- Joins a sliding outrigger beam to the upright post that holds its jack.
- Datum: the beam's axis at its outer end.
- The beam is a 160 mm square section that ends square.
- The post is a 140 mm square section, parallel to the beam's end. It runs from 222 below the axis to 658 above it, and its jack stands on its centreline. The cap on its top overhangs toward the beam.
- Load: 60 kN upward through the jack.
- Outdoors, hosed down daily.
- 80 a year.

The jack's force acts 70 mm behind the post's face, so with the plate between them it is 82 mm from the beam's end: 60 x 0.082 = 4.9 kN m to pass on, with 60 kN of shear.

Welding the beam straight on the post would put that moment into a thin wall over 160 mm of height. A 12 mm S355 plate backs that wall. It doesn't lengthen the couple: above the beam only the post holds the plate, so the couple stays roughly 31 kN at 0.16 m. Half of that goes to each side of the post, which stands 10 mm inside the beam's: 15.5 kN x 10 mm = 0.16 kN m, or about 80 MPa in an 80 mm strip of the plate. The plate's 738 mm of height gives the welds length for the shear.

At the beam the plate is 210 wide. That leaves a 25 mm ledge at each side and 30 below for the fillets. Above the beam it tapers to 90, inside the post's face, so its edges can be welded there too. It stops 30 mm under the cap. One laser cut makes the outline.

CAD program (CadQuery, mm):

```python
"""Leg plate. x points outward along the beam, z up; the beam's axis ends at x = 1438, z = 662."""

import cadquery as cq

DECK, DECK_T = 1110, 8
UNDER_DECK = DECK - DECK_T
RAIL_TOP = UNDER_DECK - 40
RAIL_FOOT = RAIL_TOP - 300
LEG_Z = RAIL_FOOT - 100
LEG_BEAM_END = 1438

result = (
    cq.Workplane("YZ", origin=(LEG_BEAM_END, 0, 0))
    .polyline([
        (-105, LEG_Z - 110),
        (105, LEG_Z - 110),
        (105, LEG_Z + 130),
        (45, 1290),
        (-45, 1290),
        (-105, LEG_Z + 130),
    ])
    .close()
    .extrude(12)
    .edges("|X")
    .edges("<Z or >Z")
    .fillet(10)
)
```
